To change the pitch of a helicopter's tail blades, a sleeve that spins with the tail shaft at 6,240 rpm is pushed about 5 mm each way along it. This part doesn't spin: it holds the sleeve's ball bearing, 10 × 19 × 5 mm, and passes the push on. From the shaft's axis, a 4 mm guide pin, parallel to the shaft and 19 mm aft, must stick out toward the gear housing and stop the part from turning. A 3 mm pin must point straight down, to reach a slotted lever that lies between 23.7 and 29.5 mm below the axis. The load is up to 40 N, mostly toward the rotor hub but at times the other way. The number needed is 120 a year.

The ring turns a lever's push into a push on a bearing, in both directions and with little play. I mill it from 7 mm of aluminium and anodise it with the bearing seat and both pin holes plugged, because the coat would narrow them by about 0.01 mm.

The bearing enters from the housing side and stops at a 1 mm lip on the hub side, where most of the load goes. The lip is bored 17 mm, so it touches only the outer ring. The seat is 0.014 mm under 19 mm, but this tight fit alone doesn't surely hold the bearing when the load reverses. The bearing may itself be 0.009 mm under size, and the 0.005 mm then left is gone once the part is about 23 °C above room temperature, as aluminium grows more than steel. So the outer ring must also be glued in with bearing retaining compound: if it slid out, the tail blades could no longer be controlled.

Both pins are pressed in, so their holes are reamed 0.02 mm under size: 3.98 mm for the guide pin, right through, and 2.98 mm for the lower pin, 7 mm deep. The lower hole stops 2.5 mm short of the bearing seat.

The outline is a ring with two ears, and at least 2.5 mm of metal remains round the guide pin.

CAD program (build123d, mm):

```python
"""Pitch ring. X points aft to the guide pin, Y down to the pin that the bellcrank moves. The blades pull the bearing toward the hub, against the shoulder."""

import math
from build123d import *

LEAD = 0.4  # lead-in on seats and shaft ends
PIN_SEAT = {3: 2.98, 4: 3.98}  # reamed under size for the controls' ISO 2338 m6 guide pins, which only their fit holds
BEARINGS = {"6004": (20, 42, 12), "6808": (40, 52, 7), "6901": (12, 24, 6), "6801": (12, 21, 5), "6900": (10, 22, 6), "6800": (10, 19, 5),
            "688": (8, 16, 5), "685": (5, 11, 5), "MR148": (8, 14, 4), "684": (4, 9, 4)}
RING_GUIDE_X = 19
Y = Vector(0, 1, 0)
Z = Vector(0, 0, 1)


def path(corners, closed=False):
    """A wire through corners (point, radius); a corner with a radius is rounded."""
    points, edges, legs = [Vector(p) for p, _ in corners], [], []
    for k, (here, (_, radius)) in enumerate(zip(points, corners)):
        if radius:
            back, on = (points[k - 1] - here).normalized(), (points[(k + 1) % len(points)] - here).normalized()
            half = math.radians(back.get_angle(on)) / 2
            middle = here + (back + on).normalized() * radius * (1 / math.sin(half) - 1)
            legs.append((here + back * radius / math.tan(half), middle, here + on * radius / math.tan(half)))
        else:
            legs.append((here,))
    for leg, following in zip(legs, legs[1:] + (legs[:1] if closed else [None])):
        if len(leg) == 3:
            edges.append(Edge.make_three_point_arc(*leg))
        if following and (following[0] - leg[-1]).length > 1e-6:
            edges.append(Edge.make_line(leg[-1], following[0]))
    return Wire(edges)


def outline(corners):
    """A face on the XY plane from corners (x, y) or (x, y, radius)."""
    if sum(a[0] * b[1] - b[0] * a[1] for a, b in zip(corners, [*corners[1:], corners[0]])) < 0:
        corners = corners[::-1]
    return Face(path([(c[:2], c[2] if len(c) > 2 else 0) for c in corners], closed=True))


def rod(at, along, d, length):
    return Solid.make_cylinder(d / 2, length, Plane(at, z_dir=along))


def drill(at, along, d, depth, lead=0):
    add(rod(at, along, d, depth), mode=Mode.SUBTRACT)
    if lead:
        add(Solid.make_cone(d / 2 + lead, d / 2, lead, Plane(at, z_dir=along)), mode=Mode.SUBTRACT)


def cross_hole(at, along, d, span):
    drill(Vector(at) - Vector(along) * span / 2, along, d, span)


def slab(corners, plane, low, high, mode=Mode.ADD):
    """An outline on a plane, extruded from low to high along its normal."""
    extrude(plane.offset(low) * outline(corners), high - low, dir=plane.z_dir, mode=mode)


def bearing_seat(at, along, size, depth, through, tight=0):
    """A seat with its lead-in, and a shoulder that touches the outer ring only."""
    bore, outside, _ = BEARINGS[size]
    drill(at, along, outside - tight, depth, LEAD)
    drill(at, along, outside - round((outside - bore) / 4), through)


RING_TIGHT = 0.014  # N7: the control load pushes both ways

with BuildPart() as part:
    slab([(-12.5, -12.5, 11), (8, -12.5, 10), (RING_GUIDE_X + 4.5, -4, 3.5), (RING_GUIDE_X + 4.5, 4, 3.5), (5, 19, 3), (-5, 19, 3), (-12.5, 6, 10)], Plane.XY, -3.5, 3.5)
    bearing_seat((0, 0, -3.5), Z, "6800", 6, 7, RING_TIGHT)
    cross_hole((RING_GUIDE_X, 0, 0), Z, PIN_SEAT[4], 7)
    drill((0, 19, 0), -Y, PIN_SEAT[3], 7)

result = part.part
```
